A quadcopter of up to 750 g needs a rear foot that lands before its antenna rings do. The foot goes under the tail of the base plate on two M3 screws, 86.5 mm behind the frame's centre and 10 mm either side of the centre line, with heads 1.65 mm high and flat over 2.6 mm. The frame's other feet end 6.65 mm below the plate's underside. The rings are 9.6 mm across, centred 13.5 mm behind the screws and 6.05 mm above level ground, and must stay clear with the tail 5° low. The plate's edge is about 4 mm behind the screws. Yearly need: 300.

The other feet fix the depth: 6.65 mm less a 1.65 mm head leaves 5 mm. The skid is therefore routed from 5 mm phenolic laminate, and its two screw heads stand level with the rest.

Tilted tail down, the aircraft turns about the rear of the heads' flats, 12.2 mm ahead of the ring centres. The rings then clear the ground until 5.7°. From 3 mm sheet, the heads would end 2 mm above the ground while the rings hang at 1.25 mm, so the rings would land first.

In plan the skid follows the base plate's tail edge and stays within it. It is broad round the two 3.2 mm holes and only 4 mm wide between them, which saves mass where it merely ties the two feet together.

The model, in FreeCAD:

```python
"""Tail skid.

x runs to the rear from the frame's centre; z = 0 is the skid's underside, where the screw heads bear, 5 mm below the base plate's.
"""

import math

import FreeCAD as App
import Part
from FreeCAD import Vector

BAR_T = 5.0
SKID_T = BAR_T  # so deep that its screw heads land before the antenna rings, which can't fold away in PETG
EDGE = 0.4  # chamfer round the skid's upper face
M3_HOLE = 3.2
TAIL_POST = (86.5, 10.0)
BASE_TAIL = [(81.5, 13.8, 1.5), (89.3, 13.5, 1.5), (90.5, 8.5, 1.5), (87.5, 4.5, 3), (87.5, 0, 0)]
TAIL_SKID_HALF = [(83.5, 0, 0), (83.5, 4.5, 3), (82, 8, 2), (82.3, 13.8, 0.8), *BASE_TAIL[1:]]  # front edge


def both(point):
    """A point of the right-hand side and its twin on the left."""
    return [(point[0], side * point[1]) for side in (1, -1)]


def whole(half):
    """The corners of an outline that is symmetric about the x axis."""
    corners = half + [(x, -y, r) for x, y, r in reversed(half) if y]
    return [(x, y, r) for x, y, r in corners if y or r]


def outline(corners):
    """A face through the corners (x, y, radius)."""
    points = [Vector(x, y, 0) for x, y, r in corners]
    arcs = []
    for i, corner in enumerate(corners):
        point, radius = points[i], corner[2]
        back = (points[i - 1] - point).normalize()
        ahead = (points(i + 1) if callable(points) else points[(i + 1) % len(points)]) - point
        ahead.normalize()
        half_angle = back.getAngle(ahead) / 2
        length = radius / math.tan(half_angle)
        inward = (back + ahead).normalize()
        middle = point + inward * (radius / math.sin(half_angle) - radius)
        arcs.append((point + back * length, middle, point + ahead * length))
    edges = []
    for i, (start, middle, end) in enumerate(arcs):
        edges.append(Part.Arc(start, middle, end).toShape())
        edges.append(Part.LineSegment(end, arcs[(i + 1) % len(arcs)][0]).toShape())
    return Part.Face(Part.Wire(edges))


def upper_rim(part):
    """The edges round a blank's upper face."""
    top = part.BoundBox.ZMax
    return [edge for edge in part.Edges if abs(edge.CenterOfMass.z - top) < 0.01]


half = TAIL_SKID_HALF
thickness = SKID_T
post = TAIL_POST

plate = outline(whole(half)).extrude(Vector(0, 0, thickness))
plate = plate.makeChamfer(EDGE, upper_rim(plate))
for x, y in both(post):
    plate = plate.cut(Part.makeCylinder(M3_HOLE / 2, thickness, Vector(x, y, 0)))

result = plate
Part.show(result)
```
